One side of a robot's tilting wrist runs in a ball bearing, and this part holds that bearing and its lip seal in the cast fork. With the fork's flange seat as datum and outwards positive, the fork has a Ø74 bore going inwards, a Ø96 recess 24 mm deep outside the seat, and six M3 threads on an 84 mm circle; the bearing, 50 x 65 x 7, sits on its shaft from +1 to +8, and the seal, 52 x 68 x 8, must keep the dusty gap inside the fork away from it. The other side of the wrist fixes the shaft lengthways, so this bearing's outer ring has to float by about 0.5 mm; it carries up to 600 N across the shaft, and 300 sets are built a year.

Bearing, seal and fork must share one axis, so the cap is turned with all its seats concentric. At 600 N the bearing presses on its seat with only 600/(65 × 7) = 1.3 MPa, and 6061-T6 is ample.

A Ø73.93 spigot, 7.5 mm long, centres the cap in the fork. Six M3 screws, at about 2 kN each and a friction of 0.15, hold 1.8 kN across the shaft. They go through a Ø95 flange, 8 mm thick, that ends level with the bearing.

Inside there are two bores. The seal goes in from the fork's gap, into Ø68 as far as +0.5. The bearing goes in from outside, into Ø65. The step between them stops the seal and leaves the outer ring its 0.5 mm of float. Round the seal the wall is 3 mm, the thinnest place, where there is little load.

The part in OpenSCAD (millimetres):

```openscad
// Bearing cap. z runs outwards along the shaft from the middle of the fork, so the fork's flange seat lies at z = 48.

$fn = 192;

eps = 0.01;
CLEAR = 3.4;  // clearance hole of an M3 screw
FLOAT = 0.5;  // end room of a floating bearing's outer ring
edge = 0.5;  // lead-in and edge break

// strain wave reducer: [diameter, thickness or depth]
flange = [95, 8];
circle_d = 84;
screw_count = 6;
spigot = [74, 25.5];

J5_FLANGE_Z = 48;  // from the middle of the fork to its flange seats: this cap's, and the wrist reducer's on the other side
// [bore, outside diameter, width]
J5_BEARING = [50, 65, 7];
J5_SEAL = [52, 68, 8];  // the seal shuts the fork's gap off from the bearing and the belt
FLANGE_BACK = J5_FLANGE_Z + flange[1];
J5_BEARING_Z = FLANGE_BACK - J5_BEARING[2];
J5_SEAL_Z = J5_BEARING_Z - FLOAT - J5_SEAL[2];

spigot_r = (spigot[0] - 0.07) / 2;
flange_r = flange[0] / 2;
seal_r = J5_SEAL[1] / 2;
bearing_r = J5_BEARING[1] / 2;
seal_end = J5_SEAL_Z + J5_SEAL[2];

module half_section() {
    polygon([
        // outside: spigot and flange
        [spigot_r - edge, J5_SEAL_Z],
        [spigot_r, J5_SEAL_Z + edge],
        [spigot_r, J5_FLANGE_Z],
        [flange_r - edge, J5_FLANGE_Z],
        [flange_r, J5_FLANGE_Z + edge],
        [flange_r, FLANGE_BACK - edge],
        [flange_r - edge, FLANGE_BACK],
        // inside: bearing and seal seats
        [bearing_r + edge, FLANGE_BACK],
        [bearing_r, FLANGE_BACK - edge],
        [bearing_r, seal_end + edge],
        [bearing_r + edge, seal_end],
        [seal_r, seal_end],
        [seal_r, J5_SEAL_Z + edge],
        [seal_r + edge, J5_SEAL_Z]
    ]);
}

module screw_holes() {
    for (k = [0 : screw_count - 1])
        rotate([0, 0, 360 * k / screw_count])
            translate([circle_d / 2, 0, J5_FLANGE_Z - eps])
                cylinder(d = CLEAR, h = flange[1] + 2 * eps);
}

difference() {
    rotate_extrude() half_section();
    screw_holes();
}
```
